This short shaft carries the last axis's drive between a mitre gear and a spur gear inside the wrist. There are two per arm, so 120 a year.

Take the point where the mitre gears' axes cross as zero. Along the shaft come:

- the mitre gear, 15 mm bore, its back at 35
- a 0.5 shim
- a 15 × 32 × 9 ball bearing at 35.5 to 44.5
- a second one at 67 to 76
- another 0.5 shim
- the spur gear, 15 mm bore opened to 15.04, from 76.5 to 95

Both gears use 5 mm keys, 16 long. The spur gear goes on last, after the bearings are in their housing, and must not be pressed on. Nothing may reach closer than 14 to zero or past the cover at 100. Torque peaks at 23 N m, at about 3,600 rpm, in grease.

Everything on the shaft has a 15 mm bore, so it needs one raised part. That is an 18 mm shoulder from 44.5 to 67, which sets the distance between the bearings' inner rings. Parts go on from both ends.

The journals are ground 0.012 mm over size for a light press in the bearings and the mitre gear. The spur gear has to slide on, and its 15.04 bore leaves 0.028 mm for that, so it relies on its key and retaining compound. A snap ring in a groove at 95 keeps it there.

The keyseats are centred at 26 and 85.5 and are 3 mm deep. Taking only the 12 mm core that remains, torsion is 16 × 23,000 / (π × 12³) = 68 MPa, which is modest for 42CrMo4.

The shaft runs from 16 to 98, clear of the opposite gear and 2 mm short of the cover. It is turned from bright bar, and then the keyseats are milled and the seats ground.

The model, in CadQuery:

```python
"""Cross shaft."""

import cadquery as cq

KEY_DEPTH = 3  # DIN 6885: in the shaft
KEY_SIZE = (5, 16)  # height, length
KEY_WIDTH = 5
SNAP_RING = (14.3, 1)  # for a shaft: groove, thickness
SHIM = 0.5  # DIN 988; one of 0.3 to 0.7 is picked for each mitre gear by its tooth contact
LEAD_IN = 0.5
TIGHT = 0.012
SEAT_D = 15
COLLAR_D = 18
SIDE_GEAR_LENGTH = 18.5
GEAR_FLOOR = -76
SIDE_GEAR_AT = SIDE_GEAR_LENGTH + SHIM - GEAR_FLOOR
START, COLLAR_START, COLLAR_END, END = 16, 44.5, 67, 98
KEYSEATS = [26, 85.5]

# The outside of the turned piece, both ends chamfered
r = (SEAT_D + TIGHT) / 2
shaft = (
    cq.Workplane("XZ")
    .polyline([
        (0, START),
        (r - LEAD_IN, START),
        (r, START + LEAD_IN),
        (r, COLLAR_START),
        (COLLAR_D / 2, COLLAR_START),
        (COLLAR_D / 2, COLLAR_END),
        (r, COLLAR_END),
        (r, END - LEAD_IN),
        (r - LEAD_IN, END),
        (0, END),
    ])
    .close()
    .revolve(360, (0, 0, 0), (0, 1, 0))
)

# Snap ring groove
groove = (
    cq.Workplane("XY", origin=(0, 0, SIDE_GEAR_AT - 0.05))
    .circle(SEAT_D)
    .circle(SNAP_RING[0] / 2)
    .extrude(SNAP_RING[1] + 0.1)
)

# Keyseats, drawn on their floor with x along the shaft
key_floor = cq.Plane(origin=(SEAT_D / 2 - KEY_DEPTH, 0, 0), xDir=(0, 0, 1), normal=(1, 0, 0))
keyseats = (
    cq.Workplane(key_floor)
    .pushPoints([(z, 0) for z in KEYSEATS])
    .slot2D(KEY_SIZE[1], KEY_WIDTH)
    .extrude(KEY_SIZE[0])
)

result = shaft.cut(groove).cut(keyseats)
```
